We need 4,000 of these a year, one for each side of a 2,000-a-year tracked robot. It carries five cantilevered wheels and steadies the drive motor. Take y rearward from the turntable's axis and z up from the floor.

- Wheel axles: M4 screws with 10 mm flange nuts on both faces, at y −109, −49, 11 and 71, z 29. The fifth is at y 122, z 46, and must shift 2.5 forward and 6 back to tension the track.
- Gearbox: centre y −80.5, z 88; six M3 threads on a 31 circle, one pointing straight rearward; 12 mm boss 7 above centre. A 1.9 mm bracket lies between. The M3 x 6 screws may enter the gearbox by 3 at most.
- Deck flange: M3 threads at y −42, 22 and 86, z 51.5.

Worst wheel load is 26 N, acting 33 outside the plate. Keep 15 above the floor. Dry rooms, handled by pupils.

A flat plate without bends can be turned over, so one part number serves both sides. It is laser-cut from 1.9 mm 5052-H32, tumbled to take off the edges that pupils touch, and anodised.

The worst wheel puts 26 x 33 = 860 N mm into the plate. Spread over a 30 mm strip, that is 48 MPa against a yield near 160, so the lower edge needs no flange. The thickness also suits the gearbox: 6 − 1.9 − 1.9 leaves 2.2 mm of screw in its thread, inside the limit of 3.

The outline is four arcs joined by tangents, round the front and rear wheels, the raised wheel and the gearbox. Its lowest point is 18.5 above the floor. The 12.4 hole round the gearbox's boss sets the plate's place, and the deck holes are 4 mm so that they don't fight it. The tensioning slot is 4.3 wide with 8.5 of travel.

CAD program (build123d, mm):

```python
"""Side plate. Drawn in the robot's y and z; the same plate serves both sides."""

from math import acos, atan2, cos, degrees, dist, radians, sin
from build123d import *

SHEET = 1.9  # the stock gauge nearest 2 mm
M3_HOLE = 3.4
M4_HOLE = 4.3
FLOAT_HOLE = 4  # for M3, in pieces that a pilot locates
PLAY = 0.1
KNUCKLE_R = 1.75
GROUSER_TOP = 3.25
WHEEL_R = 24
WHEEL_FRONT, WHEEL_PITCH = -109, 60
WHEEL_YS = [WHEEL_FRONT + k * WHEEL_PITCH for k in range(4)]
AXLE_Z = GROUSER_TOP + KNUCKLE_R + PLAY / 2 + WHEEL_R
IDLER = (122, 46)  # where a whole number of links closes the track
IDLER_SLOT = (-2.5, 6)  # forward to close the track, back to tension it; that takes up 11 mm, more than one link
AXLES = [*((y, AXLE_Z) for y in WHEEL_YS), IDLER]
MOTOR_Y, MOTOR_Z, SHAFT_OFF = -80.5, 88, 7
MOTOR_PCD = 31
BOSS_D = 12
FLANGE_SCREW_YS = (-42, 22, 86)
FLANGE_SCREW_Z = 51.5
NOSE_R, NOSE_Z, CREST_R, CREST_Z, TAIL_R, TAIL_Z = 13.5, 32, 19.5, 91, 14, 47


def polar(radius, angle):
    return radius * cos(radians(angle)), radius * sin(radians(angle))


def tangent_angle(a, b):
    """Direction of the outward normal of the tangent from circle a to circle b, going anticlockwise. Circles are (x, y, r)."""
    return degrees(atan2(b[1] - a[1], b[0] - a[0]) - acos((a[2] - b[2]) / dist(a[:2], b[:2])))


def on_circle(circle, angle):
    x, y = polar(circle[2], angle)
    return circle[0] + x, circle[1] + y


MOTOR_HOLES = [polar(MOTOR_PCD / 2, 60 * k) for k in range(6)]


def gearbox_holes():
    with BuildSketch(mode=Mode.PRIVATE) as holes:
        with Locations(MOTOR_HOLES):
            Circle(M3_HOLE / 2)
        with Locations((0, SHAFT_OFF)):
            Circle(BOSS_D / 2 + 2 * PLAY)
    return holes.sketch


lobes = [(WHEEL_YS[0], NOSE_Z, NOSE_R), (WHEEL_YS[-1], NOSE_Z, NOSE_R), (IDLER[0], TAIL_Z, TAIL_R), (MOTOR_Y, CREST_Z, CREST_R)]
motor_holes = gearbox_holes()
with BuildPart() as plate:
    with BuildSketch():
        with BuildLine():
            for before, lobe, after in zip(lobes[-1:] + lobes, lobes, lobes[1:] + lobes):
                arrive, leave = tangent_angle(before, lobe), tangent_angle(lobe, after)
                CenterArc(lobe[:2], lobe[2], arrive, (leave - arrive) % 360)
                Line(on_circle(lobe, leave), on_circle(after, leave))
        make_face()
        with Locations(AXLES[:-1]):
            Circle(M4_HOLE / 2, mode=Mode.SUBTRACT)
        with Locations((IDLER[0] + sum(IDLER_SLOT) / 2, IDLER[1])):
            SlotCenterToCenter(IDLER_SLOT[1] - IDLER_SLOT[0], M4_HOLE, mode=Mode.SUBTRACT)
        with Locations([(y, FLANGE_SCREW_Z) for y in FLANGE_SCREW_YS]):
            Circle(FLOAT_HOLE / 2, mode=Mode.SUBTRACT)
        with Locations((MOTOR_Y, MOTOR_Z)):
            add(motor_holes, mode=Mode.SUBTRACT)
    extrude(amount=SHEET)

result = plate.part
```
